- Four of these clamp a motor's rear cap, stator stack and front cap together: 80,000 a year.
- Datum: the outer face of the front cap. Depths run back from it.
- Front cap: aluminium, M3 thread from 0 to 7.5 mm. The machine's own screws enter the same holes by 4.5 mm and must not touch this one.
- Stator stack from 7.5 to 30.5 mm, with 3.2 mm holes.
- Rear cap: 3.2 mm hole; the head's seat is 6 mm wide, at a depth of 37.4 mm, sunk 2.6 mm below the cap's rear face.
- The head may not stand proud, and is driven from the rear.
- Load: a thrust of 565 N on the rear cap, shared by the four.
- Indoors, with some damp.

The length settles itself first. The tip has to stop short of the machine's screw, so it ends 4.7 mm below the front face. From the head's seat that makes 32.7 mm, which is no stock length. At 80,000 a year a special is no trouble: C10C wire headed in two blows, with a rolled thread and 5 µm of zinc.

That leaves 2.8 mm of thread in the aluminium. The screw's share of the thrust is 141 N, or 28 MPa on the 5 mm² of an M3 thread, before tightening. The short grip is the part to watch when the torque is set.

Only the last 8 mm are threaded. The rest is a 2.7 mm shank, which lies free in the 3.2 mm holes. The head is 5.6 mm wide and 2.4 high, so it sits 0.2 mm below the cap's face. A cross recess 1.5 mm deep takes the driver.

The model, in CadQuery:

```python
"""Tie screw. Pan head with a cross recess; the thread is rolled on the tip only.

z = 0 is the underside of the head, 37.4 behind the front cap's outer face; +z points to the rear, so the tip is at -z.
"""

import cadquery as cq

M3 = 3.0
TIE_L, TIE_THREAD_L, TIE_SHANK_D = 32.7, 8.0, 2.7  # leaves 4.7 of the face's threads to the host, whose screws enter 4.5
CROSS_L, CROSS_W, CROSS_DEPTH = 3.0, 0.7, 1.5
TIE_HEAD_D = 5.6
TIE_HEAD_H = 2.4
TIE_HEAD_SIDE, TIE_HEAD_FLAT, TIE_HEAD_R = 1.1, 3.4, 1.6

shank, run_out = TIE_SHANK_D / 2, TIE_THREAD_L - TIE_L
screw = (
    cq.Workplane("XZ")
    .moveTo(TIE_HEAD_D / 2, TIE_HEAD_SIDE)
    .radiusArc((TIE_HEAD_FLAT / 2, TIE_HEAD_H), -TIE_HEAD_R)
    .lineTo(0, TIE_HEAD_H)
    .lineTo(0, -TIE_L)
    .lineTo(M3 / 2, -TIE_L)
    .lineTo(M3 / 2, run_out)
    .lineTo(shank, run_out)
    .lineTo(shank, 0)
    .lineTo(TIE_HEAD_D / 2, 0)
    .close()
    .revolve(360, (0, 0), (0, 1))
)

cross = (
    cq.Workplane("XY")
    .workplane(offset=TIE_HEAD_H)
    .rect(CROSS_L, CROSS_W)
    .extrude(-CROSS_DEPTH)
    .union(
        cq.Workplane("XY")
        .workplane(offset=TIE_HEAD_H)
        .rect(CROSS_W, CROSS_L)
        .extrude(-CROSS_DEPTH)
    )
)

result = screw.cut(cross)
```
